This shaft takes drive from a chain sprocket to a steered front wheel. Measure inboard from the centre of the wheel's joint. The joint's inner race is 20 mm wide, centred there, with a JIS D 2001 20 x 18 x 1 splined bore in which the shaft must slide. Two bearings with 25 mm bores and set-screw collars have their inner rings at 136 to 161 mm and 222 to 247 mm. Between them the sprocket's hub, 25 mm bore for an 8 x 7 mm key, fills 161 to 188 mm and must not creep inboard. A clutch limits torque to 60 N m; the chain then pulls with 2.1 kN at 184 mm. The shaft turns at less than 100 rpm amid mud and water. Two a machine, 600 a year.

Both bearings and the sprocket bore are 25 mm, so bright bar to h9 can stay unmachined over most of the length. I use 42CrMo4, bought quenched and tempered, 259 mm long.

The outer end is turned down and hobbed with the 18-tooth spline, 0.05 mm slack so that it slides. A hob needs somewhere to run out before the full bar, so a 17 mm neck follows, just under the spline's root, with 30 degree slopes. It is the thinnest place: 60 N m gives 62 MPa in shear.

The chain pulls almost midway between the bearings and bends the shaft with 45 N m, about 36 MPa across the keyseat. This is 22 mm long and 4 mm deep, and its key takes the drive from the sprocket. The bearing's collar stops the hub on one side, and a circlip groove at 188 mm on the other. Zinc plating, with the fits masked, keeps rust off.

The part in CadQuery (millimetres):

```python
"""Half shaft. Bright bar h9, keyed to the sprocket and locked in both bearings; its spline slides in the joint."""

import cadquery as cq
from math import acos, cos, pi, radians, sin, tan

SIDES = (-1, 1)
KINGPIN_Y = 278
KEY_W = 8
KEY_H = 7
KEY_SUNK = 4
SPROCKET_KEY_L = 22
SPROCKET_T = 7.2
CHAIN_Y = 93.6
SHAFT_D = 25
SPLINE_MODULE, SPLINE_TEETH, SPLINE_ANGLE, SPLINE_SHIFT, SPLINE_PLAY = 1, 18, 20, 0.8, 0.05  # JIS D 2001, 20 x 18 x 1, side fit
SHAFT_SPLINE = (17.1, 19.8)
RACE_W = 20
HALF_SHAFT = (-RACE_W / 2, KINGPIN_Y - 29)
NECK_D, NECK, NECK_SLOPE = 17, (14, 26), 30  # the hob runs out in the neck
HANGER_Y = 144
INSERT_L = 27
SHAFT_GROOVE_D = 23.9
SPROCKET_AT, SPROCKET_END = KINGPIN_Y - HANGER_Y + INSERT_L, KINGPIN_Y - CHAIN_Y + SPROCKET_T / 2  # between the outer bearing's collar and a circlip
SPROCKET_L = round(SPROCKET_END - SPROCKET_AT)
SPROCKET_KEY_AT = SPROCKET_AT + SPROCKET_L / 2
CLIP_GROOVE = (19, 1.3)


def keyseat(d, middle, long, wide=KEY_W, deep=KEY_SUNK):
    plane = cq.Plane(origin=(d / 2 - deep, 0, middle), xDir=(0, 0, 1), normal=(1, 0, 0))
    return cq.Workplane(plane).slot2D(long, wide).extrude(KEY_H)


def spline_flanks(minor, major, play):
    """Root, middle and tip of each involute flank, in turn round the shaft; play widens its teeth."""
    pitch_d, pressure = SPLINE_MODULE * SPLINE_TEETH, radians(SPLINE_ANGLE)
    tooth = SPLINE_MODULE * (pi / 2 + 2 * SPLINE_SHIFT * tan(pressure)) + play

    def involute(angle):
        return tan(angle) - angle

    def point(d, k, e):
        half = tooth / pitch_d + involute(pressure) - involute(acos(pitch_d * cos(pressure) / d))
        angle = 2 * pi * k / SPLINE_TEETH + e * half
        return cq.Vector(d / 2 * cos(angle), d / 2 * sin(angle), 0)

    rising = (minor, (minor + major) / 2, major)
    return [[point(d, k, e) for d in rising[::-e]] for k in range(SPLINE_TEETH) for e in SIDES]


def spline(sketch, diameters, play):
    """Draws the spline's outline on a workplane."""
    flanks = spline_flanks(*diameters, play)
    start = flanks[0][0]
    sketch = sketch.moveTo(start.x, start.y)
    for flank, following in zip(flanks, flanks[1:] + flanks[:1]):
        tip, after = flank[-1], following[0]
        crown = (tip + after).normalized() * tip.Length
        sketch = sketch.threePointArc(flank[1], tip).threePointArc(crown, after)
    return sketch.close()


NECK_SIDES = [(d / 2, z + e * (d - NECK_D) / 2 / tan(radians(NECK_SLOPE))) for d, z, e in zip((SHAFT_SPLINE[1], SHAFT_D), NECK, SIDES)]
HALF_SHAFT_OUTSIDE = [(SHAFT_SPLINE[1] / 2 - 1, HALF_SHAFT[0]), (SHAFT_SPLINE[1] / 2, HALF_SHAFT[0] + 1), NECK_SIDES[0], *((NECK_D / 2, z) for z in NECK), NECK_SIDES[1],
                      (SHAFT_D / 2, HALF_SHAFT[1] - 1), (SHAFT_D / 2 - 1, HALF_SHAFT[1])]

shaft = (
    cq.Workplane("XZ")
    .polyline([(0, HALF_SHAFT[0]), *HALF_SHAFT_OUTSIDE, (0, HALF_SHAFT[1])])
    .close()
    .revolve(360, (0, 0, 0), (0, 1, 0))
)
tooth_gaps = spline(
    cq.Workplane("XY", origin=(0, 0, HALF_SHAFT[0])).circle(SHAFT_D / 2), SHAFT_SPLINE, -SPLINE_PLAY
).extrude(NECK[0] - HALF_SHAFT[0])
clip_groove = (
    cq.Workplane("XY", origin=(0, 0, SPROCKET_END))
    .circle(SHAFT_D)
    .circle(SHAFT_GROOVE_D / 2)
    .extrude(CLIP_GROOVE[1])
)

result = (
    shaft.cut(tooth_gaps)
    .cut(keyseat(SHAFT_D, SPROCKET_KEY_AT, SPROCKET_KEY_L))
    .cut(clip_groove)
)
```
